Two of these discs hold the roller axles of a peristaltic pump's rotor, one at each end of the rollers, and turn with the shaft at up to 400 rpm. Each goes on a 12.53 mm shaft seat against a 13.4 mm shoulder and takes three axle ends, 3.03 mm across with 3.99 mm shoulders, evenly spaced 17 mm from the shaft's axis. The rollers run at a radius of 23 mm, and the tube must slide sideways over the front disc onto them; on the outer side a fixed wall stands 3.5 mm from the shaft's shoulder. The tube loads a disc with up to 50 N through one axle, a jam brings 1.9 N m to the shaft, and at two a pump 4,000 are needed a year.

A flat round plate with four holes is quickest to cut by laser, here from 3 mm stainless 304. The thickness leaves 0.5 mm to the fixed wall and gives each axle 3 mm of grip.

The diameter is 43 mm, so the rim lies 1.5 mm below the rollers' track and does not bar the tube's way onto them. It still leaves 3 mm of metal outside each axle hole. Between the rollers, though, the tube drags across the rim, and square edges, left as the laser cuts them, can nick it. Both edges are therefore rounded to 0.5 mm and left smooth before the disc is fitted. At the faces this leaves 2.5 mm of metal outside the axle holes.

The holes carry press fits, and their places decide whether all three rollers squeeze the tube equally. A laser edge is too rough for the fits, and a reamer only follows the hole it enters. So the holes are cut small, milled true to their places in one clamping, and then reamed: 12.5 mm for the shaft and 3 mm for the axles, each 0.03 mm under the piece that goes in. The model still has the holes at these finished sizes, not at the smaller ones that the laser must cut. If one disc took a jam alone, its bore would have to hold 1,900 / 6.25 = 304 N round the edge. Pressure from the axle is low, at 50 / (3 x 3) = 5.6 MPa.

The model, in OpenSCAD:

```openscad
// Rotor disc.

$fn = 96;

ROLLERS = 3;
ROLLER_PITCH = 17;
DISC_D = 43;
DISC_T = 3;
RIM_R = 0.5;  // both edges of the rim, left smooth for the tube
DISC_SEAT = 12.5;
AXLE_END = 3;
ROLLER_ANGLES = [for (k = [0 : ROLLERS - 1]) 45 + k * 360 / ROLLERS];
eps = 0.01;

module hole(d) {
    translate([0, 0, -eps])
        cylinder(d = d, h = DISC_T + 2 * eps);
}

// The plate without its holes, turned from half its section.
module blank() {
    flat = DISC_D / 2 - RIM_R;
    rotate_extrude()
        polygon(concat(
            [[0, 0]],
            [for (a = [-90 : 15 : 0]) [flat + RIM_R * cos(a), RIM_R + RIM_R * sin(a)]],
            [for (a = [0 : 15 : 90]) [flat + RIM_R * cos(a), DISC_T - RIM_R + RIM_R * sin(a)]],
            [[0, DISC_T]]
        ));
}

module disc() {
    difference() {
        blank();
        hole(DISC_SEAT);
        for (a = ROLLER_ANGLES)
            rotate([0, 0, a])
                translate([ROLLER_PITCH, 0, 0])
                    hole(AXLE_END);
    }
}

disc();
```
